A 500 kg tracked robot is lifted by a truck crane with a spreader, so the slings pull straight up. Four lifting points are needed, two on its front wall and two on a wall further back.

Measure down from the underside of the robot's lid and out from the wall. The wall is 5 mm steel plate. The lid overhangs it by 22 mm. At the front, another welded plate begins 138 mm down. A lamp 46 mm across also lies there beside each lifting point, 49 mm nearer the robot's middle. Its axis is 63 mm down, and it reaches from 17 to 93 mm out from the wall, then widens to 80 mm and ends at 127 mm. The crane's shackles have a 22 mm pin.

The hull is stiff, so two opposite points may carry everything: 2,450 N each, or 4,900 N with a snatch. The robot works in muddy water. Forty are built a year, which makes 160 eyes.

The load is modest; the shackle's room sets the shape. An 8 mm S235 plate is laser cut and welded upright to the wall along a 130 mm edge. It starts 4 mm below the lid and ends 4 mm above the next plate.

The 26 mm hole is centred 33 mm from the wall, 11 mm outside the lid's edge, so a shackle can hang straight up past the lid. It leaves 15 mm of plate above and 16 mm outside.

At the front the lamps are in the way. A shackle with a 22 mm pin has a jaw about 32 mm wide and ears about 19 mm thick and 46 mm across, so centred on the eye it runs about 6 mm into the lamp. The jaw is 24 mm wider than the plate, so the shackle can also slide 12 mm nearer the lamp. The lamps' designer is therefore asked to set both lamps, with the bolt holes under them, 22 mm nearer the robot's middle. That leaves about 3 mm with the shackle slid right over, and about 14 mm with it centred, with the pin's head on the side away from the lamp. The eye is drawn for the lamps in that place; until they move, the front eyes can't take this shackle.

At 4,900 N the plate above the hole shears at 4,900 / (2 × 15 × 8) = 20 MPa. The moment at the wall is 4,900 × 33 mm = 162 N m, which puts about 7 MPa into the long edge. That length matters more for the thin wall than for the eye, because it spreads the pull.

The lower side tapers to 8 mm, and the outer corners are rounded 24 mm so that slings don't chafe.

The model, in CadQuery:

```python
"""Lifting eye. The wall's face is x = 0 and the eye reaches out along -x; y points up, and the lid's underside is at y = 34."""

import cadquery as cq

CHEEK_T = 8

eye = (
    cq.Workplane("XY")
    .polyline([(0, -100), (0, 30), (-62, 30), (-62, -15), (-8, -100)])
    .close()
    .extrude(CHEEK_T)
    .edges("|Z and <X")
    .fillet(24)
    .faces(">Z")
    .workplane(origin=(-33, 2, CHEEK_T))
    .hole(26)
)

result = eye
```
